- Purpose: a frame round the air-pressure sensor on a toy quadcopter's circuit board. It carries a foam cover that keeps the propellers' draught off the sensor.
- Sensor: 2.0 x 2.5 mm and 0.95 mm high, soldered flat on the board, with its pressure port on top. Nothing may touch the port.
- Board: flat, with a free area of at least 8 x 8 mm centred on the sensor. There is no hole to fix anything to.
- Cover: flat open-cell foam, which lets the air pressure through, stuck on top round its rim only.
- Loads: vibration from four rotors and falls from 1 m; otherwise only its own weight.
- It is placed by hand after soldering. 100,000 a year, for a cheap product.

The sensor needs still air above it and a rim for the cover to stick to. A self-adhesive foam frame does both and weighs almost nothing, so it stays put in a fall.

- **Window:** 2.6 x 3.1 mm leaves 0.3 mm on each side of the sensor, which allows for placing by hand.
- **Height:** 1.5 mm, which is 0.55 mm more than the sensor, so the cover stays off the port.
- **Rim:** 1.6 mm wide all round, for an outline of 5.8 x 6.3 mm. That gives the adhesive enough width on both faces and stays inside the free area.

One stroke of a die milled from solid steel cuts window and outline together, so they stay true to each other. A steel-rule die won't do: with rules 0.7 mm thick, the 1.6 mm rim leaves only 0.9 mm of plywood between them. All corners are rounded 0.6 mm, which suits the milling cutter.

The part in CadQuery (millimetres):

```python
"""Barometer gasket."""

import cadquery as cq

FOAM_CORNER = 0.6
BAROMETER_WINDOW = (2.6, 3.1)
BAROMETER_GASKET = (5.8, 6.3, 1.5)
size = BAROMETER_GASKET
corner = FOAM_CORNER
window = BAROMETER_WINDOW

body = cq.Workplane("XY").box(*size, centered=(True, True, False)).edges("|Z").fillet(corner)
opening = (
    cq.Workplane("XY")
    .box(*window, size[2], centered=(True, True, False))
    .edges("|Z")
    .fillet(corner)
)

result = body.cut(opening)
```
